Two electric actuators swing a sweeper's front brushes in and out, and both push against one fixed point at the front of the deck. From the middle of the deck's front edge, their upright 12 mm pins stand 116 mm left and right and 25 mm ahead, centred about 12.5 mm above the deck's top. Each turns in a replaceable bush, 14 mm outside and 25 mm long. The clevises are 27.4 mm wide inside and 34.8 mm outside, with 12.5 mm end radii. Each actuator works almost straight sideways with 1.5 kN. An upright panel stands 53 mm behind the edge. Two upright round posts, 19 mm thick, stand on the deck 133 mm left and right of the middle, centred 13 mm behind the edge. One is needed per machine, 150 a year, outdoors but under a cover.

The actuators push sideways in opposite directions, so I join both eyes in one plate. When they work together, most of their force cancels inside it and does not reach the deck.

The plate is 25.4 mm thick, to hold the 25 mm bushes and run in the 27.4 mm clevises with 2 mm of play. At that thickness the stress is small, and S235 is enough. It is laser-cut, and the two eyes are reamed to 14 mm.

The lower prong of each clevis reaches below the plate, so the eyes must overhang the deck. Each has a 16 mm radius round its hole. Between them the front edge steps back to 3 mm behind the deck's edge, and the plate lies flat on the deck for welding. Its back edge ends 29 mm behind the deck's edge, well clear of the panel. Behind the eyes its ends slope inward, and so pass the posts with 6.6 mm to spare.

The part in build123d (millimetres):

```python
"""Swing anchor. x across from the middle, y rearward with the deck's front edge at -105, z up from the middle of the plate's thickness."""

import math
from build123d import *

X, Y, Z = Vector(1, 0, 0), Vector(0, 1, 0), Vector(0, 0, 1)
PLATE_25 = 25.4
PIVOT_SEAT = 14
SWING_ANCHOR = (116, -130)


def lobes(circles):
    """The outline that runs anticlockwise round circles (u, v, radius); a negative radius is a hollow, 0 a corner."""
    runs = []
    for (u0, v0, r0), (u1, v1, r1) in zip(circles, circles[1:] + circles[:1]):
        heading = math.atan2(v1 - v0, u1 - u0) - math.asin((r1 - r0) / math.hypot(u1 - u0, v1 - v0))
        out = Vector(math.sin(heading), -math.cos(heading))
        runs.append((Vector(u0, v0) + out * r0, Vector(u1, v1) + out * r1))
    with BuildSketch() as sketch:
        with BuildLine():
            for (start, end), (onward, _) in zip(runs, runs[1:] + runs[:1]):
                Line(start, end)
                if (onward - end).length > 1e-6:
                    TangentArc(end, onward, tangent=end - start)
        make_face()
    return sketch.sketch


def slab(sketch, way, start, end, mode=Mode.ADD):
    """Extrudes a sketch along an axis. Its u and v are y, z along X; x, z along Y; x, y along Z."""
    plane = Plane.YZ if way == X else Plane.XZ if way == Y else Plane.XY
    extrude(Pos(way * start) * (plane * sketch), amount=end - start, dir=way, mode=mode)


def plate(sketch, way, thickness, mode=Mode.ADD):
    slab(sketch, way, -thickness / 2, thickness / 2, mode)


def rod(d, spots, way, length, mode=Mode.ADD):
    with Locations(*[Plane(spot, z_dir=way) for spot in spots]):
        Cylinder(d / 2, length, align=(Align.CENTER, Align.CENTER, Align.MIN), mode=mode)


def bore(d, spots, way, depth):
    rod(d, spots, way, depth, Mode.SUBTRACT)


def through(d, spots, way, reach=200):
    """Holes at (u, v), as for slab, through all that lies within reach of the middle plane."""
    bore(d, [Vector((0, u, v) if way == X else (u, 0, v) if way == Y else (u, v, 0)) - way * reach for u, v in spots], way, 2 * reach)


x, y = SWING_ANCHOR
with BuildPart() as piece:
    plate(lobes([(-x, y, 16), (-x + 42, y + 14, -14), (x - 42, y + 14, -14), (x, y, 16), (x - 14, y + 46, 8), (14 - x, y + 46, 8)]), Z, PLATE_25)
    through(PIVOT_SEAT, [(x, y), (-x, y)], Z)

result = piece.part
```
